When a child scrubs our toy robot along the floor, something in the wheel drive has to slip before teeth break. This pinion is half of that clutch.

The other half is a plastic gear wheel on the same pin, with faces at x 20.2 and 22.9 mm. Two straight spring bars cross it, 5.56 mm apart and 1.2 mm thick, open toward +x. Behind them its web ends at x 21.5 mm; a ring groove in it, 2 mm in mean radius, 1.2 mm wide and 0.45 mm deep, leaves room for the stub of the pinion's gate. The bars must carry the pinion round up to about 37 N mm, then let it turn and catch again, many times over, without tools or wear that matters.

The pinion drives a gear of 36 teeth, module 0.5, 20 degrees, shift −0.3, at a centre distance of 11.5 mm, from x 23.4 to 26.3 mm. The pin is steel, 1.5 mm, and a fixed boss ends the room at x 26.85 mm. Greased; 400,000 a year, two in each robot.

Between two parallel bars, a regular polygon holds by its flats and slips by its corners. I take an octagon, 5.6 mm across flats: a light 0.04 mm grip at rest, and a catch every 45 degrees. Its corners are 6.06 mm apart, so each bar yields only 0.25 mm per click. A square would force them about 1.2 mm.

The octagon fills x 21.5 to 23.0 mm, with a chamfer of 0.3 mm to enter the bars. Then come the teeth: 2 × 11.5 / 0.5 − 36 = 10, shifted by +0.3 for stronger roots, up to x 26.7 mm. They cover the whole face of the driven gear. At 37 N mm they carry 37 / 2.5 = 15 N.

Acetal suits the sliding corners and the teeth alike. It is moulded with the teeth in one half of the tool and the octagon in the other. The gate sits on the octagon's end face, 2 mm from the axis, so that its stub runs in the web's groove; the stub must stay under 0.45 mm high. The bore is 1.6 mm, free on the pin.

The part in build123d (millimetres):

```python
"""Clutch pinion, drawn along z about the pin's axis; z here is the brief's x."""

import math
from build123d import *

DRAFT = 0.6
MODULE, PRESSURE_ANGLE, SHIFT, BACKLASH = 0.5, 20, 0.3, 0.08  # pinions are shifted out and wheels in; the backlash comes off the wheels
LEFT_TRAIN = [(36, 10, 17), (35, 10, -42), (32, 8, -158)]  # 50.4 : 1
LAYERS = [(17.2, 19.7), (20.2, 22.9), (23.4, 26.3)]  # x of the wheels' faces, from the motor outward
PINION_OVER = 0.4
GEAR_WEB = 1.3
GEAR_HUB = 0.3
CLUTCH_FLATS = 5.6
CLUTCH_WEB_T = 1.3
PIN_D = 1.5
RUN = 0.1


def spot(axis, u, v, w):
    """The point w along an axis, with u and v on the other two in their order."""
    return Vector({"x": (w, u, v), "y": (u, w, v), "z": (u, v, w)}[axis])


def rod(axis, at, d, start, end, draft=DRAFT):
    """A round boss or pocket, d across at start, narrowing by the draft."""
    plane, length = Plane(spot(axis, *at, start), z_dir=spot(axis, 0, 0, end - start)), abs(end - start)
    if not draft:
        return Solid.make_cylinder(d / 2, length, plane)
    return Solid.make_cone(d / 2, d / 2 - length * math.tan(math.radians(draft)), length, plane)


def seat_bore(axis, at, mouth, end, d, draft=0):
    """A core-pin hole with its lead-in."""
    return rod(axis, at, d, mouth, end, draft).fuse(rod(axis, at, d + 0.6, mouth, mouth + math.copysign(0.4, end - mouth), 40))


def polar(at, r, angle):
    return at[0] + r * math.cos(math.radians(angle)), at[1] + r * math.sin(math.radians(angle))


def root_r(count, shift):
    return MODULE * (count / 2 - 1.25 + shift)


def teeth(count, shift, start, end):
    """A spur gear with involute flanks."""
    alpha = math.radians(PRESSURE_ANGLE)
    pitch, root = MODULE * count / 2, root_r(count, shift)
    base, tip = pitch * math.cos(alpha), pitch + MODULE * (1 + shift)
    involute = lambda a: math.tan(a) - a
    thickness = MODULE * (math.pi / 2 + 2 * shift * math.tan(alpha)) - BACKLASH * (shift < 0)
    half = lambda r: math.degrees(thickness / (2 * pitch) + involute(alpha) - involute(math.acos(min(base / r, 1))))
    point = lambda r, tooth, hand: Vector(*polar((0, 0), r, 360 * tooth / count + hand * half(r)), start)
    edges = []
    for k in range(count):
        for hand in (-1, 1):
            edges.append(Edge.make_line(point(root, k, hand), point(base, k, hand)))
            edges.append(Edge.make_three_point_arc(*(point(r, k, hand) for r in (base, (base + tip) / 2, tip))))
        edges += [Edge.make_line(point(tip, k, -1), point(tip, k, 1)), Edge.make_line(point(root, k, 1), point(root, k + 1, -1))]
    return Solid.extrude(Face(Wire(edges)), (0, 0, end - start))


def gear_span(layer):
    """From the hub's face to the pinion's, of the compound gear whose wheel lies in a layer."""
    return LAYERS[layer][1] - GEAR_WEB - GEAR_HUB, LAYERS[layer + 1][1] + PINION_OVER


low, face, high = LAYERS[1][0] + CLUTCH_WEB_T, LAYERS[1][1] + RUN, gear_span(1)[1]
with BuildPart() as pinion:
    with BuildSketch(Plane.XY.offset(low)):
        RegularPolygon(CLUTCH_FLATS / 2, 8, major_radius=False, rotation=22.5)
    extrude(amount=face - low)
    chamfer(pinion.faces().sort_by(Axis.Z)[0].edges(), 0.3)
    add(teeth(LEFT_TRAIN[0][1], SHIFT, face, high))
    add(seat_bore("z", (0, 0), low, high, PIN_D + RUN), mode=Mode.SUBTRACT)

result = pinion.part
```
